- Two of these hold up the shut lid of a spin coater, and each tells a switch that the lid is down.
- Top: screwed to the underside of a yoke bar 15 mm wide, by an M4 screw that reaches 9 mm into the post.
- Bottom: stands on a 1.5 mm stainless deck, 54 mm below the yoke. A reed switch lies directly under the deck.
- It must carry a ring magnet, 8 outside, 3 bore and 3 thick, at its lower end. The magnet must not touch the deck.
- Load: about 6 N at rest; the lid can fall shut with 0.15 J, many times a day.
- Resist and acetone may be spilt on the deck.
- 240 a year.

A post that lands on steel all day should be softer than steel, must not shunt the magnet's field, and must stand acetone. Acetal does all three, and comes as ground 13 mm rod that fits the 15 mm bar without turning the outside. Each post is faced to 54 mm, drilled and tapped at both ends.

The magnet sits in a pocket 8.2 across and 5.5 deep, held by an M3 screw through its bore. That leaves its face 2.5 mm above the deck, room for a thin washer and a button head, and 4 mm from the switch. The post lands on the rim round the pocket, 1.9 mm wide inside the bevel, so neither magnet nor screw takes the blow.

The M4 thread is 12 mm deep for a screw that needs 9. The M3 thread goes 8 mm beyond the pocket. Between the two, 28.5 mm stay solid. The lower edge is bevelled by 0.5.

The model, in FreeCAD:

```python
"""Rest post."""

import FreeCAD as App
import Part
from FreeCAD import Vector

EDGE = 0.5
DECK_Z = 287
YOKE_Z = 341
POST_D = 13
POST_THREAD_L = 12
MAGNET, MAGNET_POCKET_D, MAGNET_SUNK, MAGNET_THREAD_L = (3, 8, 3), 8.2, 2.5, 8  # bore, outside, thick

high, pocket = YOKE_Z - DECK_Z, MAGNET_SUNK + MAGNET[2]
post = Part.makeCylinder(POST_D / 2, high)
post = post.makeChamfer(EDGE, [e for e in post.Edges if e.CenterOfMass.z < EDGE])
post = post.cut(Part.makeCylinder(4 / 2, POST_THREAD_L, Vector(0, 0, high - POST_THREAD_L)))
post = post.cut(Part.makeCylinder(MAGNET_POCKET_D / 2, pocket))
post = post.cut(Part.makeCylinder(3 / 2, pocket + MAGNET_THREAD_L))

result = post
Part.show(result)
```
